We need the fan-end cover of a 1.1 kW motor. It carries the rear bearing, seals the shaft and holds the sheet-steel fan cowl. Zero is the frame's rear end face, positive toward the fan.

- Frame: bore 135 mm, outside 142, three M5 threads on radius 72.5 at 30°, 150° and 270°.
- Winding: 123 mm across, reaching to 4.5.
- Bearing: 52 x 15 mm, from 8 to 23. Its outer ring must slide as the shaft warms. A wave washer, 44 to 51 mm across, presses behind it and needs a 2 mm gap.
- Shaft: 25 mm across from 24 to 38, for a lip seal 25 x 40 x 7.
- Fan: 136 mm across, starting at 38.
- Cowl: inside radius 80.2, with M4 screws at 10, at 90°, 210° and 330°. It gets knocked.

Bearing load is about 190 N radial and 160 N axial. Air gap 0.3 mm, IP55, 30,000 a year.

Posts, ears and a hub on one thin wall suit die casting, in A380. Register, bearing seat and seal seat are then turned in one chucking, because the rotor has only 0.3 mm of air round it. The register is 134.96 mm across.

The seat is 52.02 mm, free enough for the ring to slide, and its floor lies at 25, which gives the washer its 2 mm. The seal goes in from inside, from 26 to 33, against a 2 mm end wall. The hub ends at 35, 3 mm short of the fan.

The wall is 4 mm thick, with six ribs inside. Three posts reach radius 79.9, leaving 0.3 mm for paint and an oval cowl, and take M4 threads 10 mm deep. Two narrower posts at the sides stop 0.8 mm short of the cowl and back it against knocks. Three 13 mm ears take the frame screws.

The part in FreeCAD (millimetres):

```python
"""Rear shield."""

import FreeCAD as App
import Part
from FreeCAD import Vector
from math import copysign, cos, radians, sin, tan

FRAME_Y, FRAME_L, FRAME_R = 32, 150, 71
BORE_D = 135
REAR_Y = FRAME_Y + FRAME_L
SCREW_R = 72.5
SCREW_ANGLES = (30, 150, 270)
EAR_T = 13
SIDE_EAR = [(55, 42.5), (65.5, 42), (72, 32), (70.5, 29.5), (62, 29)]
FOOT_EAR = [(-8, -68.5), (-7.4, -77), (-4, -79), (4, -79), (7.4, -77), (8, -68.5)]
HUB_D = 47
NOTCH_R, NOTCH_AT = 7.5, 74
COWL_SCREW_Y, COWL_SCREW_ANGLES, GUIDE_ANGLES = 192, (90, 210, 330), (0, 180)
SHIELD_IN_R = 65
BOSS_R = 30.5
REGISTER_D, REGISTER_L = BORE_D - 0.04, 4
LEAD_IN = 0.5  # chamfer of register and bearing seat
REAR_WALL_Z, REAR_HUB_Z, REAR_T, POST_L = 14, 35, 4, 16
BEARING_OD = 52
BEARING_W = 15
REAR_BEARING_Y = 190
WAVE_GAP = 2
SEAT_D = BEARING_OD + 0.02
SEAL_OD, SEAL_W, SEAL_MOUTH_D = 40, 7, 40.7  # the seal goes in from inside, through a lead-in of about 20 degrees
GUARD_D, GUARD_T = 30, 2  # the hub's end wall stops the seal and keeps jets off it
REAR_SEAL_Z = REAR_HUB_Z - GUARD_T
COWL_R = 81
COWL_T = 0.8
POST_R = COWL_R - COWL_T - 0.3
PITCH = {3: 0.5, 4: 0.7, 5: 0.8, 6: 1, 8: 1.25, 16: 1.5}
TAP_DRILL, CLEAR = {3: 2.5, 4: 3.3, 5: 4.2, 6: 5, 8: 6.8, 16: 14.5}, {3: 3.4, 4: 4.5, 5: 5.5}
UP = Vector(0, 0, 1)


def polar(r, angle, z=0):
    return Vector(r * cos(radians(angle)), r * sin(radians(angle)), z)


def hole(at, along, d=None, depth=0, tap=None, tap_depth=0):
    """A drilled hole; a tapped one is drilled 2.5 pitches past its thread."""
    if not tap:
        return dict(at=at, along=along, d=d, depth=depth)
    return dict(at=at, along=along, d=TAP_DRILL[tap], depth=tap_depth + 2.5 * PITCH[tap], tap=tap, tap_depth=tap_depth)


REAR_EAR_HOLES = [hole(polar(SCREW_R, a), UP, CLEAR[5], EAR_T + 0.5) for a in SCREW_ANGLES]
REAR_HOLES = REAR_EAR_HOLES + [hole(polar(POST_R, a, COWL_SCREW_Y - REAR_Y), polar(-1, a), tap=4, tap_depth=10) for a in COWL_SCREW_ANGLES]


def corner(points, i):
    """Corner i of a closed outline, the directions into and out of it, and the step to 1 mm inside both its sides."""
    p = points[i]
    u = (p - points[i - 1]).normalize()
    v = (points[(i + 1) % len(points)] - p).normalize()
    return p, u, v, (v - u) * (1 / u.cross(v).Length)


def turned(points, rounded=(), radius=0, leads=()):
    """A solid of revolution about z through (r, z) points, some of them rounded or chamfered."""
    section = [Vector(r, 0, z) for r, z in points]
    corners = []
    for i, point in enumerate(points):
        p, u, v, inward = corner(section, i)
        if point in rounded:
            t = radius * tan(u.getAngle(v) / 2)
            centre = p + inward * radius
            corners.append([p - u * t, centre + (p - centre).normalize() * radius, p + v * t])
        elif point in leads:
            corners.append([p - u * LEAD_IN, p + v * LEAD_IN])
        else:
            corners.append([p])
    edges = []
    for i, ps in enumerate(corners):
        edges.append(Part.makeLine(corners[i - 1][-1], ps[0]))
        if len(ps) == 3:
            edges.append(Part.Arc(*ps).toShape())
        elif len(ps) == 2:
            edges.append(Part.makeLine(*ps))
    face = Part.Face(Part.Wire(edges))
    return face.revolve(Vector(0, 0, 0), UP, 360)


def tapered(points, z, height, taper):
    """A convex outline raised from z, its sides leaning inwards by taper degrees."""
    low = [Vector(x, y, z) for x, y in points]
    high = []
    for i in range(len(low)):
        p, u, v, inward = corner(low, i)
        high.append(p + inward * (height * tan(radians(taper))) + Vector(0, 0, height))
    return Part.makeLoft([Part.makePolygon(ps + ps[:1]) for ps in (low, high)], True, True)


def bar(r, angle, length, width, z, height, taper):
    """A tapered block with its middle at radius r, its length pointing outwards."""
    x, y = length / 2, width / 2
    block = tapered([(r - x, -y), (r + x, -y), (r + x, y), (r - x, y)], z, height, taper)
    return block.rotated(Vector(0, 0, 0), UP, angle)


def drilled(holes):
    """What drills and taps take out; threads are plain, at the major diameter."""
    cuts = []
    for h in holes:
        r, depth = h["d"] / 2, h["depth"]
        mouth = [(h["tap"] / 2, 0), (h["tap"] / 2, h["tap_depth"]), (r, h["tap_depth"])] if "tap" in h else [(r, 0)]
        drill = turned([(0, 0), *mouth, (r, depth), (0, depth + r / tan(radians(59)))])
        drill.Placement = App.Placement(h["at"], App.Rotation(UP, h["along"]))
        cuts.append(drill)
    return cuts


def ears():
    """The three screw lugs, in outline the same as the frame's."""
    return [tapered(points, 0, EAR_T, 1.5) for points in (SIDE_EAR, [(-x, y) for x, y in SIDE_EAR], FOOT_EAR)]


def seal_seat(wall, mouth, end):
    """(r, z) from the seal's lead-in at mouth, down its seat to the wall that stops it, and out to the hub's end."""
    inward = copysign(1, mouth - wall)
    seal, guard = SEAL_OD / 2, GUARD_D / 2
    return [(SEAL_MOUTH_D / 2, mouth), (seal, wall + inward * SEAL_W), (seal, wall), (guard, wall), (guard, end)]


seat, register = SEAT_D / 2, REGISTER_D / 2
mouth, floor, back = REAR_BEARING_Y - REAR_Y - 1, REAR_BEARING_Y - REAR_Y + BEARING_W + WAVE_GAP, REAR_WALL_Z + 7
inside = [(BOSS_R + 0.6, back - REAR_T), (58, back - REAR_T), (SHIELD_IN_R - 0.6, REAR_WALL_Z - 3)]
outside = [(61, back), (BOSS_R + 0.4, back), (BOSS_R, floor + REAR_T), (HUB_D / 2 + 0.8, floor + REAR_T)]
leads = seat_mouth, register_end = [(seat, mouth), (register, -REGISTER_L)]
shield = turned([
    *seal_seat(REAR_SEAL_Z, floor, REAR_HUB_Z)[::-1], (seat, floor), seat_mouth, (BOSS_R, mouth), *inside,
    (SHIELD_IN_R, -REGISTER_L), register_end, (register, 0), (FRAME_R, 0), (FRAME_R - 0.8, REAR_WALL_Z - 1),
    *outside, (HUB_D / 2 + 0.5, REAR_HUB_Z)], inside + outside, 1.5, leads)
shield = shield.multiFuse(ears()).removeSplitter()
shield = shield.cut([Part.makeCone(NOTCH_R - 0.5, NOTCH_R, 10, polar(NOTCH_AT, a, EAR_T)) for a in SCREW_ANGLES])

# three posts carry the cowl; two lower ones back it against knocks
posts = [bar(POST_R - 4, a, 15, 8.5, 0, POST_L, 1.5) for a in COWL_SCREW_ANGLES]
posts += [bar(POST_R - 6.1, a, 11.2, 5, 0, POST_L, 1.5) for a in GUIDE_ANGLES]
for angles, width in ((COWL_SCREW_ANGLES, 7.5), (GUIDE_ANGLES, 4)):
    posts += [bar(SHIELD_IN_R + 2.5, a, 5, width, REAR_WALL_Z - 3, POST_L - REAR_WALL_Z + 3, 1.5) for a in angles]
posts = posts[0].multiFuse(posts[1:]).removeSplitter()
posts = posts.common(turned([(0, 0), (POST_R, 0), (POST_R - 0.15, POST_L), (0, POST_L)]))
shield = shield.fuse(posts).removeSplitter()

ribs = [bar(46.5, a, 35, 2.4, back - REAR_T - 5, 5.2, -3) for a in range(0, 360, 60)]
shield = shield.multiFuse(ribs).removeSplitter()
shield = shield.cut(drilled(REAR_HOLES)).removeSplitter()

result = shield
Part.show(result)
```
